Design the plate on top of a robot's tower frame, which carries the head and hangs the front shell. Datum: the axis of the half-round shell; x sideways, y rearward, in mm.

- Frame below: 25 mm tubes, outside x ±162.5, y −117.5 to 47; M4 at (±60, −105) and (±60, 34.5).
- Shell: inside radius 257. It slides on from the front, on four shoulders, 7 mm across and 4 mm long under their heads, at radius 225, ±25° and ±70° from the front.
- Head legs: 20 mm across, M6, radius 225, ±48° and ±84°.
- M4 points: screen stand (±96, −129) and (±96, −159); stop bracket (190, −3) and (190, 27), both with nuts in their feet; speaker (±42, −200), with plain holes.
- Aerials: 6.35 mm, (±112, −30).
- Cables rise through the middle.

A slap on the stop button presses 200 N down at x = 202. Nothing may pass y = 47. 120 a year.

Everything lands on one level, so a flat laser-cut plate of 3 mm 5052-H32 is enough. Its front is an arc of radius 240, which carries the full foot of each head leg and stays 17 mm inside the shell. The rear edge stops at y = 45.

The stop button hangs 39.5 mm outside the frame. If only 50 mm of the plate's width works there, 200 × 39.5 / 75 = 105 MPa, which this alloy bears.

The four shell points are slots, 8 mm wide and open to the front. They widen toward their mouths, and the mouth corners are rounded, so the shoulders find their way in as the shell slides back. The leg holes are 7.5 mm for M6, so that the head can be lined up. The cable opening is 150 × 92 mm with 15 mm corners. Speaker holes are 5.4 mm, for pressed-in M4 nuts.

CAD program (FreeCAD, mm):

```python
"""Head plate. The axis of the half-round shell stands at y = -220; z = 0 is the underside."""

import math
import FreeCAD as App
import Part
from FreeCAD import Vector

R = 260  # outside radius of the half-round shell
NOSE_Y = -220
BACK_Y = -160
WALL = 3
BUTTON_Y = 12
FIELD_DEPTH = 10
BLOCK_R = 225
DECK_INSET = 20
WIDE_M6 = 7.5  # with play to line up the head
CLINCH_D = 5.4
TUBE = 25
FRAME_YS = (-325, BACK_Y - FIELD_DEPTH - WALL - TUBE / 2)
RAIL_TOP_X = 60
SHOULDER_HOLE = 8
HEAD_PLATE = 3
TOP_BLOCK_ANGLES = (-70, -25, 25, 70)
LEG_ANGLES = (-84, -48, 48, 84)
STAND_SCREWS = [(96, -349), (96, -379)]
STOP_SCREWS = [(190, NOSE_Y + BUTTON_Y + y) for y in (-15, 15)]
SPEAKER_Y, SPEAKER_SCREW_X, AERIAL_X, AERIAL_Y, AERIAL_HOLE = -420, 42, 112, -250, 6.5
HEAD_WAY = (0, -257, 150, 92, 15)
SIDES = (1, -1)


def round_nose(radius, angle):
    """Plan position at an angle from the front."""
    return radius * math.sin(math.radians(angle)), NOSE_Y - radius * math.cos(math.radians(angle))


def both(points):
    return [(side * x, *rest) for x, *rest in points for side in SIDES]


def upright_edges(shape):
    return [e for e in shape.Edges if abs(e.CenterOfMass.z - HEAD_PLATE / 2) < 0.01]


def holes(points, radius):
    return [Part.makeCylinder(radius, HEAD_PLATE, Vector(x, y, 0)) for x, y in points]


STAND_HOLES = both(STAND_SCREWS)
HANGERS = [round_nose(BLOCK_R, angle) for angle in TOP_BLOCK_ANGLES]
HEAD_PLATE_HOLES = both([(RAIL_TOP_X, y) for y in FRAME_YS])
SPEAKER_HOLES = both([(SPEAKER_SCREW_X, SPEAKER_Y)])
LEGS = [round_nose(BLOCK_R, angle) for angle in LEG_ANGLES]

half, rear, flank = R - DECK_INSET, FRAME_YS[1] + TUBE / 2 - 2, SHOULDER_HOLE / 2

nose = Part.Arc(Vector(-half, NOSE_Y, 0), Vector(0, NOSE_Y - half, 0), Vector(half, NOSE_Y, 0)).toShape()
back = Part.makePolygon([Vector(half, NOSE_Y, 0), Vector(half, rear, 0), Vector(-half, rear, 0), Vector(-half, NOSE_Y, 0)])
plate = Part.Face(Part.Wire([nose] + back.Edges)).extrude(Vector(0, 0, HEAD_PLATE))
plate = plate.makeFillet(10, [e for e in upright_edges(plate) if abs(e.CenterOfMass.y - rear) < 0.01])

slot_end = Part.Arc(Vector(flank, 0, 0), Vector(0, flank, 0), Vector(-flank, 0, 0)).toShape()
slot_sides = Part.makePolygon([Vector(x, y, 0) for x, y in [
    (-flank, 0), (-flank, -8), (-3 * flank, -60), (3 * flank, -60), (flank, -8), (flank, 0)]])
slot = Part.Face(Part.Wire([slot_end] + slot_sides.Edges)).extrude(Vector(0, 0, HEAD_PLATE))

way_x, way_y, way_width, way_depth, way_radius = HEAD_WAY
head_way = Part.makeBox(way_width, way_depth, HEAD_PLATE, Vector(way_x - way_width / 2, way_y - way_depth / 2, 0))
head_way = head_way.makeFillet(way_radius, upright_edges(head_way))

cutters = [slot.translated(Vector(x, y, 0)) for x, y in HANGERS]
cutters.append(head_way)
cutters += holes(HEAD_PLATE_HOLES + STOP_SCREWS + STAND_HOLES, 2.5)
cutters += holes(LEGS, WIDE_M6 / 2)
cutters += holes(both([(AERIAL_X, AERIAL_Y)]), AERIAL_HOLE / 2)
cutters += holes(SPEAKER_HOLES, CLINCH_D / 2)
plate = plate.cut(cutters)

mouths = [e for e in upright_edges(plate) if (p := e.CenterOfMass).y < NOSE_Y - 1 and math.hypot(p.x, p.y - NOSE_Y) > half - 0.1]
plate = plate.makeFillet(1.5, mouths)

result = plate
Part.show(result)
```
